A relief valve in a vacuum booster has a poppet that must rise and fall upright. It slides on this rod, which hangs from the valve's lid. Depths are from the lid's inner face.

- Lid: 18 mm thick, with an M16 × 1.5 hole right through. The rod is fitted and tightened from outside, where a washer of 16 × 22 × 1.5 seals it against 1 bar.
- A rubber buffer, 6 mm thick, sits round the rod under the lid.
- The poppet's bush has a bore of 14 and a length of 38. Its top is at 31 when shut and at 6 when open.
- The poppet must settle flat on its seat by itself.
- When open, the hole in the poppet ends at 71.
- Gas may push the poppet sideways: 4 kPa on its side of 80 × 76 mm is about 25 N.
- Dry, oil-free gas up to 100 °C. Build 300 a year.

Everything is fitted from outside, so the stem must pass the lid's thread. At 13.8 mm it is thinner than the thread's core, and it leaves the 14 mm bush 0.2 of play, with which the poppet can lie flat.

The stem reaches 69 mm below the lid. The bush is then guided over 36 of its 38 mm when shut, since the last 2 mm of the stem are tapered, and 2 mm remain to the bottom of the poppet's hole when open.

A side push of 25 N acts at the poppet's mid-height, at most 69 mm below the lid: 25 × 69 / 258 mm³ = 7 MPa. Strength is no concern, so I take stainless 304, which stays clean without a coating.

The rod is turned from hexagon bar of 24 mm. The bar's own flats form the head, which covers the 22 mm sealing washer. Under the head an undercut 3 mm wide lets the thread run out, so that the head can pull down on the washer. Stem and thread are cut in one chucking, which keeps them in line.

The model, in build123d:

```python
"""Guide rod. Z points up from the underside of the head; the lid's inner face is at z = -19.5."""

from math import cos, pi, radians, sin, tan
from build123d import *

CHAMFER = 1
LEAD_IN = 2
INLET_H = 217
DECK_H = 100
SEAT_T = 4
POPPET_H = 76
LIFT = 25
ROD_D = 14
ROD_PLAY = 0.2
BUSH_L = 38
ROD_SCREW, ROD_FLATS, ROD_HEAD = 16, 24, 15
LID_T = 12
LID_SPIGOT = 6
BUFFER_T = INLET_H - LID_SPIGOT - DECK_H - SEAT_T - POPPET_H - LIFT
RELIEF_W = 3
THREAD_RELIEF = 1.2
CENTRE_D = 6
SEAL_WASHER_T = 1.5


def polar(r, angle, about=(0, 0)):
    return (about[0] + r * cos(radians(angle)), about[1] + r * sin(radians(angle)))


def circle_of(d, n, start=None, about=(0, 0)):
    """Places on a bolt circle; they straddle the centre lines unless a start is given."""
    return [polar(d / 2, (180 / n if start is None else start) + 360 * k / n, about) for k in range(n)]


def outline(points, plane=Plane.XY):
    """A closed outline; a third number rounds that corner, or chamfers it if it is negative."""
    with BuildSketch() as sketch:
        with BuildLine():
            Polyline(*[p[:2] for p in points], close=True)
        make_face()
        for u, v, size in (p for p in points if len(p) > 2):
            corner = sketch.vertices().sort_by_distance((u, v, 0))[0]
            if size > 0:
                fillet(corner, size)
            else:
                chamfer(corner, -size)
    return plane * sketch.face()


def half_section(points):
    """A sketch of (radius, z), to revolve about Z."""
    return outline(points, Plane.XZ)


def centre_hole(z, inward, size=CENTRE_D):
    """(radius, z) of a 60 degree centre in the end of a shaft, from its point to its mouth."""
    return [(0, z + inward * size / 2 / tan(radians(30))), (size / 2, z)]


def hexagon(flats, z0, z1, mode=Mode.ADD):
    extrude(outline(circle_of(flats / cos(pi / 6), 6, 0), Plane.XY.offset(z0)), z1 - z0, dir=(0, 0, 1), mode=mode)


ROD_THREAD = SEAL_WASHER_T + LID_T + LID_SPIGOT

r, screw, corner = (ROD_D - ROD_PLAY) / 2, ROD_SCREW / 2, round(ROD_FLATS / cos(pi / 6)) / 2
tip = -(ROD_THREAD + BUFFER_T + LIFT + BUSH_L)
stem = [*centre_hole(tip, 1), (r - CHAMFER, tip), (r, tip + LEAD_IN), (r, -ROD_THREAD)]
neck = [(screw, CHAMFER - ROD_THREAD), (screw, -RELIEF_W), (screw - THREAD_RELIEF, -RELIEF_W), (screw - THREAD_RELIEF, 0)]
head = [(corner, 0), (corner, ROD_HEAD - LEAD_IN), (ROD_FLATS / 2 - CHAMFER, ROD_HEAD), (0, ROD_HEAD)]
with BuildPart() as part:
    revolve(half_section(stem + neck + head))
    hexagon(ROD_FLATS, tip, ROD_HEAD, Mode.INTERSECT)

result = part.part
```
